- A bought linear actuator is too short to reach its bracket. This part lengthens its tail and lets it swing.
- Actuator end: a solid square spigot, 25.6 mm wide and 26 mm long, stands out behind the gear case. A 6.1 mm hole crosses it vertically, 13 mm from the case.
- Bracket end: a fixed sleeve, 12 mm in diameter, lies crosswise on the actuator's axis, 59 mm behind the case. It stands between two cheeks 33 mm apart.
- The bracket's base is 30 mm below the sleeve's axis.
- Push and pull up to 1,000 N; swing 2°.
- Number: 600 a year. It works in the open, above wet grass.

A square tube that slides over the spigot needs no machined socket. Stock of 30 x 30 x 2 mm has a 26 mm inside, 0.4 mm more than the spigot, and passes between the cheeks with 1.5 mm on each side. So the part is a sawn piece of S235 tube with two cross holes, powder coated. Such tube is welded, and the seam inside it can stand higher than the 0.2 mm of room on each side of the spigot. File it flush over the front 26 mm before coating, and try each batch of tube on a spigot first.

It is 73 mm long: 59 mm from the case to the sleeve, and 14 mm beyond. This leaves about 8 mm of wall behind the 12.3 mm hole, and the end clears the bracket's base when it swings.

A 6.2 mm hole, 13 mm from the front end, takes a vertical M6 bolt through the spigot. The bolt's bearing pressure is the highest in the part: 1,000 / (6 x 2 x 2) = 42 MPa. At the sleeve it is 21 MPa. The 2 mm wall is enough for both.

The part in CadQuery (millimetres):

```python
"""Tail link. Slides over the actuator's tail and lengthens it to the bracket.

Z runs forward from the bracket end, z = 0, to the gear case, z = 73; X is vertical and Y crosswise.
TAIL_X and CASE_X are the places of the sleeve and of the gear case's back along the machine.
"""

import cadquery as cq

PIN_D, PIN_PLAY = 12, 0.3
TAIL_X = 110
TAIL_TUBE, TAIL_BEHIND, TAIL_BOLT = 30, 14, 13
CASE_X = 169
TUBE_WALL = 2


def square_tube(size, length):
    bore = (
        cq.Workplane("XY")
        .rect(size - 2 * TUBE_WALL, size - 2 * TUBE_WALL)
        .extrude(length)
        .edges("|Z")
        .fillet(TUBE_WALL)
    )
    return (
        cq.Workplane("XY")
        .rect(size, size)
        .extrude(length)
        .edges("|Z")
        .fillet(2 * TUBE_WALL)
        .cut(bore)
    )


TAIL_L = CASE_X - TAIL_X + TAIL_BEHIND

pin_hole = (
    cq.Workplane("XZ", origin=(0, 0, TAIL_BEHIND))
    .circle((PIN_D + PIN_PLAY) / 2)
    .extrude(TAIL_TUBE, both=True)
)
bolt_hole = (
    cq.Workplane("YZ", origin=(0, 0, TAIL_L - TAIL_BOLT))
    .circle(3.1)
    .extrude(TAIL_TUBE, both=True)
)

link = square_tube(TAIL_TUBE, TAIL_L).cut(pin_hole).cut(bolt_hole)

result = link
```
